Every suspension link on this chassis ends in an eye that holds a rubber bush. There are 16 eyes in a vehicle, so 3,200 a year.

From the eye's centre: the bush is 32 mm in diameter and 32 mm long, and is pressed in. Its inner sleeve is 40 mm long and is clamped in a fork whose cheeks stand 40.6 mm apart. The link is a 25 mm tube that meets the eye square to its axis, with its end notched to fit.

The hardest-worked link pushes and pulls with 6 kN. When the axle rolls, the eye tilts up to 10 degrees in the fork and must not touch the cheeks. Expect mud and salt water.

The eye is a plain ring, so I turn it from S235 tube, which welds readily to the link and leaves little to bore out.

The bore is 31.92 mm, 0.08 mm under the bush, so the press fit holds it without a circlip. The outside is 38 mm, which leaves a 3 mm wall. The two walls together have 2 × 3.04 × 32 = 195 mm², and 6 kN puts 31 MPa of direct stress in them. That leaves room for the bending of the ring.

Its length equals the bush's 32 mm, 4 mm short of the cheek on each side once the fork is clamped. With a 19 mm outer radius it can tilt about 14 degrees before an edge touches, against the 10 asked for.

Chamfers of 0.5 mm at both ends lead the bush in. The bore is masked when the link is painted, to keep the fit.

CAD program (build123d, mm):

```python
"""Link eye."""

import math
from build123d import *

WHEEL_BORE = 60
EYE_D = 38
EYE_W = 32
BUSH_D = 32
HELIX = 15
FIRST_MODULE, INPUT_TEETH, COUNTER_TEETH = 1.5, 16, 78
FINAL_MODULE, PINION_TEETH, FINAL_TEETH = 2, 16, 66
FINAL_GEAR_TEETH = (FINAL_MODULE, FINAL_TEETH, -22, -2, HELIX)
COUNTER_PINION_TEETH = (FINAL_MODULE, PINION_TEETH, -24, 0, -HELIX)
COUNTER_GEAR_TEETH = (FIRST_MODULE, COUNTER_TEETH, 26, 41.8, -HELIX)
INPUT_PINION_TEETH = (FIRST_MODULE, INPUT_TEETH, 25, 43, HELIX)
HUB_LEAD_IN = 2
tip = lambda teeth: teeth[0] * (teeth[1] / math.cos(math.radians(teeth[4])) + 2)
GEAR_TIPS = [tip(teeth) for teeth in (FINAL_GEAR_TEETH, COUNTER_PINION_TEETH, COUNTER_GEAR_TEETH, INPUT_PINION_TEETH)]
LEAD_IN, GEAR_EDGE = 0.5, 0.15
LINK_EYE = (-EYE_W / 2, [(EYE_D, EYE_W / 2)], [(BUSH_D - 0.08, EYE_W / 2)])


def spin(points, mode=Mode.ADD):
    """Revolves an outline of (radius, z) about z."""
    with BuildSketch(Plane.XZ) as section:
        Polygon(*points, align=None)
    revolve(section.sketch, Axis.Z, mode=mode)


def stepped(start, steps, sign):
    """The (radius, z) line of outside (sign 1) or inside (-1) steps, with a lead-in chamfer on each proud edge."""
    points = []
    for k, (d, end) in enumerate(steps):
        edge = GEAR_EDGE if d in GEAR_TIPS else HUB_LEAD_IN if d == WHEEL_BORE else LEAD_IN
        before, after = (min(edge, sign * (d - steps[n][0]) / 4) if 0 <= n < len(steps) else edge for n in (k - 1, k + 1))
        points += [(d / 2 - sign * before, start), (d / 2, start + before)] if before > 0 else [(d / 2, start)]
        points += [(d / 2, end - after), (d / 2 - sign * after, end)] if after > 0 else [(d / 2, end)]
        start = end
    return points


def turn(steps):
    start, outside, inside = steps
    spin(stepped(start, outside, 1) + (stepped(start, inside, -1)[::-1] if inside else [(0, outside[-1][1]), (0, start)]))


steps = LINK_EYE

with BuildPart() as piece:
    turn(steps)

result = piece.part
```
